Design the front cover of a drive housing worn on the belly; 3,000 a year. It sees rain and knocks but no drive torque, and must let motor heat out.

Datum: middle of the swing axis, x right, y back, z up. Drives 56 mm across lie along x. Chassis and rear cover meet it at y = 24, sweeping back 35° toward the ends. The rear cover's tongue reaches in 1.5 mm; soft caps grip the outer 3 mm. The chassis has 3.4 mm holes at (x, z) = (±45, 30), (±39, −29.5). Seals 26.5 mm across surround the axis. Soft keys, 23.6 × 15.6 mm, sit at (±94, 51.5), (±106, 22). A lift-off panel, 1.3 mm thick, covers x = ±79, with 5 × 2 mm magnets at (±60, 26), (±59, −8). The light window seats at y = −33.2, its board fixed at (0, ±8). Webbing loops leave the top seam at about (±96, 62) through soft 13.9 × 3.45 mm seals.

A large curved cover with this many openings suits one moulding. PC-ABS takes knocks, and 2 mm of wall is enough without drive torque.

The mould opens front to back. Only the two 26 mm side openings need slides. The key holes stand nearly square to the sloping skin, so from the middle of the wall I open them both ways along the pull. On the side toward which a hole leans, the outer half of the wall still squeezes the key; on the other side the inner half does.

The M3 screws go in from the front, down 6 mm wells to a 2 mm floor on the chassis. All four wells lie under the lift-off panel, so no screw shows. The panel's bed is sunk 0.7 mm and leaves 1.3 mm of wall. Pockets in the bed take the fixed magnets and locate the panel's bosses.

A rebate inside the seam takes the rear cover's tongue and leaves a 1 mm outer lip to shed rain. The 27 holes a side, about 1.2 mm across, let out little heat: they open 61 mm² in all, half of it for air coming in, and at 0.1 m/s and 30 K that carries 0.1 W. The wall does far more: some 0.03 m² at about 4 W/m²K passes 3.6 W at 30 K. Motor heat beyond that must leave through the chassis. Fourteen small ribs underneath give the fingers a grip, and the gate hides in the middle ones.

The model, in CadQuery:

```python
"""Front shell."""

import math
import cadquery as cq


def cos(angle):
    return math.cos(math.radians(angle))


def sin(angle):
    return math.sin(math.radians(angle))


def tan(angle):
    return math.tan(math.radians(angle))


SKIN_ROWS = [(0, 38.5, 0, -41.5, -36, 2.5, 2.5), (18, 38.7, 22, -41.3, -35.8, 2.5, 2.5), (34, 40, 42, -39.3, -35, 2.5, 2.6),
             (47, 42.8, 58, -33, -33.5, 2.5, 2.9), (56, 45.8, 68.5, -22, -31, 2.4, 3.3), (64, 48.8, 76.5, -10, -26, 2.3, 3.2),
             (73, 52.6, 87, 1, -16.5, 2.1, 2.8), (85, 58, 100, 10.5, -4, 2, 2.6), (97, 63.7, 113, 20, 4.5, 2, 2.6), (109, 69.5, 126, 29.5, 10.5, 2.3, 2.6)]
PARTING_Y = 24
WALL, MID_WALL, DRAFT = 2, 1.1, 1.5
LAP, LAP_LIP, LAP_ENDS = 1.5, 1, (7.2, 8.6)      # the seam's overlap, and the skin rows at which it ends above and below
SHOULDER_RISE, SHOULDER_SWEEP = 30, 35      # the shoulders climb, and turn back round the belly
SWEEP_AT, SWEEP_R = 70, 60                  # along the climbing line
ROOT_AT, ROOT_DROP = 127, -16
PANEL_EDGE = [(0, 31.7), (28, 32.5), (48, 36.3), (61, 41.3), (69, 43.3), (76, 39.7), (79.3, 31), (77.3, 19.5), (71.5, 4.5), (67.5, -11), (63, -24), (54, -32.5), (35, -38), (0, -39.7)]
PANEL_FOCUS = cq.Vector(0, 45, 2)           # the panel's rim points at it
PANEL_SINK = 0.7
PANEL_MAGNETS = [(sx * x, z) for sx in (1, -1) for x, z in ((60, 26), (59, -8))]
MAGNET_D = 5
MAGNET_T = 2
MAGNET_DEPTH = 5
SHELL_SCREWS = [(sx * x, z) for sx in (1, -1) for x, z in ((45, 30), (39, -29.5))]
LIGHT_H = 3.2
LIGHT_LAND_Y, LIGHT_BOARD_Y, LIGHT_SCREWS = -33.2, -30.6, [(0, 8), (0, -8)]
VENT_AT, VENT_D, VENT_PITCH, VENT_ROWS = (84.5, 21), 1.2, 2.4, (4, 5, 6, 5, 4, 3)
GRIP_RIBS, GRIP_W, GRIP_Z = [side * (3.7 + 2.5 * k) for k in range(7) for side in (1, -1)], 1.5, -42.4      # two rows of seven under the module
SEAL_D = 26
OPENING_END = 92
KEY_SPOTS, KEY_L, KEY_W, KEY_R, KEY_DIP = [(94, 51.5), (106, 22)], 22, 14, 4.5, (0, 6.5)
KEY_SINK = 7.5
KEY_TOP = 9.1
KEY_PLAY = 0.4
LOOP_AT = -16.5
LOOP_NOTCH = (-1.5, 13.4, 3.2)
RISE, ACROSS = cq.Vector(cos(SHOULDER_RISE), 0, sin(SHOULDER_RISE)), cq.Vector(-sin(SHOULDER_RISE), 0, cos(SHOULDER_RISE))
BACK = cq.Vector(0, 1, 0)
ALONG = RISE * cos(SHOULDER_SWEEP) + BACK * sin(SHOULDER_SWEEP)
ROOT = cq.Plane(RISE * ROOT_AT + ACROSS * ROOT_DROP + BACK * (PARTING_Y + (ROOT_AT - SWEEP_AT) * tan(SHOULDER_SWEEP)), ALONG, ALONG.cross(ACROSS))
NOSE_Z = 68


def facing(y):
    """A plane square to the depth that looks forward; its coordinates are x and z."""
    return cq.Plane((0, y, 0), (1, 0, 0), (0, -1, 0))


def cone(start, way, length, d0, d1):
    if d0 == d1:
        return cq.Solid.makeCylinder(d0 / 2, length, start, way)
    return cq.Solid.makeCone(d0 / 2, d1 / 2, length, start, way)


def rounded(w, h, r):
    face = cq.Face.makePlane(h, w)
    return face.fillet2D(r, face.Vertices()).outerWire()


def drafted(w, h, r, z0, z1, draft, plane, at=(0, 0)):
    """A block with round corners, w by h at z0, that narrows toward z1."""
    less = abs(z1 - z0) * tan(draft)
    sections = [rounded(w - 2 * k, h - 2 * k, max(r - k, 0.1)).moved(plane.location * cq.Location(cq.Vector(at[0], at[1], z)))
                for z, k in ((z0, 0), (z1, less))]
    return cq.Solid.makeLoft(sections, True)


def flipped(v):
    return cq.Vector(-v.x, v.y, v.z)


def swept_back(x, z):
    """How far the module has turned back round the belly at that place."""
    run = abs(x) * RISE.x + z * RISE.z - SWEEP_AT
    into = run + SWEEP_R * tan(SHOULDER_SWEEP / 2)
    if into > SWEEP_R * sin(SHOULDER_SWEEP):
        return run * tan(SHOULDER_SWEEP)
    return SWEEP_R - math.sqrt(SWEEP_R ** 2 - max(into, 0) ** 2)


def skin_row(station):
    """A row between the given ones, on smooth curves through them."""
    first, (before, last) = SKIN_ROWS[1], SKIN_ROWS[-2:]
    rows = [(-first[0], first[1], -first[2], *first[3:]), *SKIN_ROWS, *([b + k * (b - a) for a, b in zip(before, last)] for k in (1, 2))]
    k, t = int(station), station % 1
    return [b + t * (c - a + t * (2 * a - 5 * b + 4 * c - d + t * (3 * (b - c) + d - a))) / 2 for a, b, c, d in zip(*rows[k:k + 4])]


def skin_point(station, turn):
    """turn runs from 0 at the top seam to 180 at the bottom one; negative stations lie on the left."""
    x0, z0, x1, z1, crest, above, below = skin_row(abs(station))
    full = above if turn < 90 else below
    reach = (abs(cos(turn)) ** full + abs(sin(turn)) ** full) ** (-1 / full)
    depth = reach * sin(turn) * (PARTING_Y - crest)
    share = 0.5 - reach * cos(turn) * (0.5 - depth * tan(DRAFT) / math.hypot(x1 - x0, z1 - z0))
    x, z = x0 + (x1 - x0) * share, z0 + (z1 - z0) * share
    return cq.Vector(math.copysign(x, station), PARTING_Y + swept_back(x, z) - depth, z)


def skin_offset(station, turn, off):
    point = skin_point(station, turn)
    if not off:
        return point
    along = skin_point(station + 0.1, turn) - skin_point(station - 0.1, turn)
    down = skin_point(station, turn + 1) - skin_point(station, turn - 1)
    return point + down.cross(along).normalized() * off


def station_plane(station):
    top, bottom = skin_point(station, 0), skin_point(station, 180)
    return cq.Plane((top + bottom) * 0.5, BACK, BACK.cross(top - bottom))


def skin(off=0):
    """The front half of the module as a solid. With off it is that much larger, and runs past the seam and the ends."""
    last, past = len(SKIN_ROWS) - 1 + (0.2 if off else 0), 4 * bool(off)
    sections = []
    for k in range(-23, 24):
        station = last * k / 23
        points = [skin_offset(station, -past + (180 + 2 * past) * j / 20, off) for j in range(21)]
        if abs(k) == 23:
            plane, way = station_plane(station), ALONG if k > 0 else flipped(ALONG)
            points = [p - way * ((p - plane.origin).dot(plane.zDir) / way.dot(plane.zDir)) for p in points]
        sections.append(cq.Wire.assembleEdges([cq.Edge.makeSpline(points, parameters=list(range(21))), cq.Edge.makeLine(points[-1], points[0])]))
    return cq.Solid.makeLoft(sections)


FRONT = skin()
FRONT_FACE = max(FRONT.Faces(), key=lambda f: f.Area())


def way_out(start, way):
    """Where a line through start leaves the module's front, and the skin's normal there."""
    line = cq.Edge.makeLine(start - way * 200, start + way * 200)
    point = max((v.Center() for v in line.intersect(FRONT).Vertices()), key=lambda p: p.dot(way))
    return point, FRONT_FACE.normalAt(point)


def on_skin(x, z):
    """Point and outward normal of the module's front."""
    point, normal = way_out(cq.Vector(x, 0, z), -BACK)
    return point, -normal if normal.y > 0 else normal


def panel_zone():
    """All that lies within the front panel's rim."""
    rays = [on_skin(x, z)[0] - PANEL_FOCUS for x, z in PANEL_EDGE]
    rays += [flipped(ray) for ray in rays[-2:0:-1]]
    rims = [cq.Edge.makeSpline([PANEL_FOCUS + ray * (deep / -ray.y) for ray in rays], periodic=True, parameters=list(range(len(rays) + 1))) for deep in (25, 90)]
    return cq.Solid.makeLoft([cq.Wire.assembleEdges([rim]) for rim in rims], True)


def key_planes():
    """Each right key's place: origin on its board, under the switch; z out of the skin."""
    planes = []
    for spot, dip in zip(KEY_SPOTS, KEY_DIP):
        point, normal = on_skin(*spot)
        normal = (normal - ACROSS * tan(dip)).normalized()
        planes.append(cq.Plane(point - normal * KEY_SINK, ACROSS.cross(normal), normal))
    return planes


def key_relief(plane):
    """Opens a key's hole along the mould's pull, both ways from the middle of the wall"""
    rim = rounded(KEY_L + 2 * KEY_PLAY + 0.4, KEY_W + 2 * KEY_PLAY + 0.4, KEY_R + KEY_PLAY + 0.2).moved(plane.location)
    hits = [way_out(rim.positionAt(k / 32), plane.zDir) for k in range(32)]
    points = [point - plane.zDir * (MID_WALL / abs(normal.dot(plane.zDir))) for point, normal in hits]
    front, back = min(p.y for p in points) - 5, max(p.y for p in points) + 4
    edge = cq.Edge.makeSpline([cq.Vector(p.x, front, p.z) for p in points], periodic=True)
    return cq.Solid.extrudeLinear(cq.Wire.assembleEdges([edge]), [], BACK * (back - front))


def key_holes():
    mouth = KEY_PLAY + 0.1
    holes = [hole for plane in key_planes() for hole in (drafted(KEY_L + 2 * mouth, KEY_W + 2 * mouth, KEY_R + mouth, KEY_TOP + 2, 1, 1, plane), key_relief(plane))]
    return holes + [hole.mirror("YZ") for hole in holes]


def crank_holes():
    return [cone(cq.Vector(side * NOSE_Z, 0, 0), cq.Vector(side, 0, 0), OPENING_END - NOSE_Z, SEAL_D, SEAL_D + 0.55) for side in (1, -1)]


def vents():
    spots = [cq.Vector(VENT_AT[0], 0, VENT_AT[1]) + RISE * ((k - (count - 1) / 2) * VENT_PITCH) + ACROSS * ((row - (len(VENT_ROWS) - 1) / 2) * VENT_PITCH * sin(60))
             for row, count in enumerate(VENT_ROWS) for k in range(count)]
    middle, normal = on_skin(*VENT_AT)
    return [cone(cq.Vector(side * p.x, (middle - p).dot(normal) / normal.y - 4, p.z), BACK, 14, VENT_D + 0.1, VENT_D - 0.16) for p in spots for side in (1, -1)]


def shell_wells():
    return [cone(cq.Vector(x, PARTING_Y - WALL, z), -BACK, 62, 6, 7.2) for x, z in SHELL_SCREWS]


def magnet_seats():
    """Where the panel's magnets meet the shell's."""
    return [(x, round(on_skin(abs(x), z)[0].y + MAGNET_DEPTH, 1), z) for x, z in PANEL_MAGNETS]


def at_magnets(*steps):
    """A stepped round through (diameter over the magnet's, depth) at each seat."""
    profile = [(0, steps[0][1]), *(((MAGNET_D + more) / 2, z) for more, z in steps), (0, steps[-1][1])]
    return [cq.Workplane("XY", origin=seat).polyline(profile).close().revolve(360, (0, 0, 0), (0, 1, 0)).val() for seat in magnet_seats()]


def grip_ribs():
    return [drafted(GRIP_W, 2.6, 0.4, 0.3, 12, 1, facing(PARTING_Y), (x, GRIP_Z + 1.3)) for x in GRIP_RIBS]


def seam_strips(near, far, reach):
    """Strips that reach forward from the top and the bottom seam, between two depths under the skin."""
    def section(station, turn):
        corners = [(skin_offset(station, turn, -depth), y) for depth, y in ((near, 0.3), (far, 0.3), (far - 0.03, -reach), (near + 0.05, -reach))]
        return cq.Wire.makePolygon([cq.Vector(p.x, PARTING_Y + swept_back(p.x, p.z) + y, p.z) for p, y in corners], close=True)
    return [cq.Solid.makeLoft([section(last * k / 20, turn) for k in range(-20, 21)]) for turn, last in zip((0, 180), LAP_ENDS)]


def loop_notches():
    """The harness loops leave through the seam."""
    middle, wide, high = LOOP_NOTCH
    mouth = cq.Workplane(ROOT).workplane(offset=high).moveTo(LOOP_AT + middle, 23).rect(wide, 12).val()
    notch = cq.Solid.extrudeLinear(mouth, [], BACK * 8)
    return [notch, notch.mirror("YZ")]


def front_shell_body():
    """The front shell without the two side openings."""
    # it leaves screw towers, their ribs, bosses and the light window's land standing
    hollow = (
        skin(-WALL)
        .cut(*[drafted(1.6, 14, 0.3, 0, 62, -0.55, facing(PARTING_Y - 1), (x, z + math.copysign(9, z))) for x, z in SHELL_SCREWS])
        .cut(*[cone(cq.Vector(x, PARTING_Y, z), -BACK, 62, 8.6, 9.8) for x, z in SHELL_SCREWS])
        .cut(*[cone(cq.Vector(x, LIGHT_BOARD_Y, z), -BACK, 15, 4.4, 5.2) for x, z in LIGHT_SCREWS])
        .cut(drafted(44, 9, 2, 0, 10, -2, facing(LIGHT_LAND_Y)))
        .cut(*at_magnets((5.5, -12), (5.1, 1.4), (2.6, 1.4), (2.5, MAGNET_T + 1.2)))
    )
    return (
        FRONT.fuse(*grip_ribs())
        .cut(panel_zone().cut(skin(-PANEL_SINK)))
        .cut(hollow)
        .cut(*seam_strips(LAP_LIP, WALL + 0.8, LAP + 0.2), *loop_notches())      # a rebate for the rear shell's tongue
        .cut(*shell_wells())
        .cut(*[cone(cq.Vector(x, PARTING_Y + 1, z), -BACK, 4, 3.4, 3.4) for x, z in SHELL_SCREWS])
        .cut(*[cone(cq.Vector(x, LIGHT_BOARD_Y + 6, z), -BACK, 16, 1.52, 1.16) for x, z in LIGHT_SCREWS])
        .cut(*at_magnets((3.2, -12), (2.8, 0.2), (0.16, 0.2), (0.1, MAGNET_T)))
        .cut(drafted(39, LIGHT_H + 0.8, 1, -1, 5, 0, facing(LIGHT_LAND_Y)))
        .cut(*key_holes(), *vents())
    )


shell = front_shell_body().cut(*crank_holes()).clean()

result = cq.Workplane(obj=shell)
```
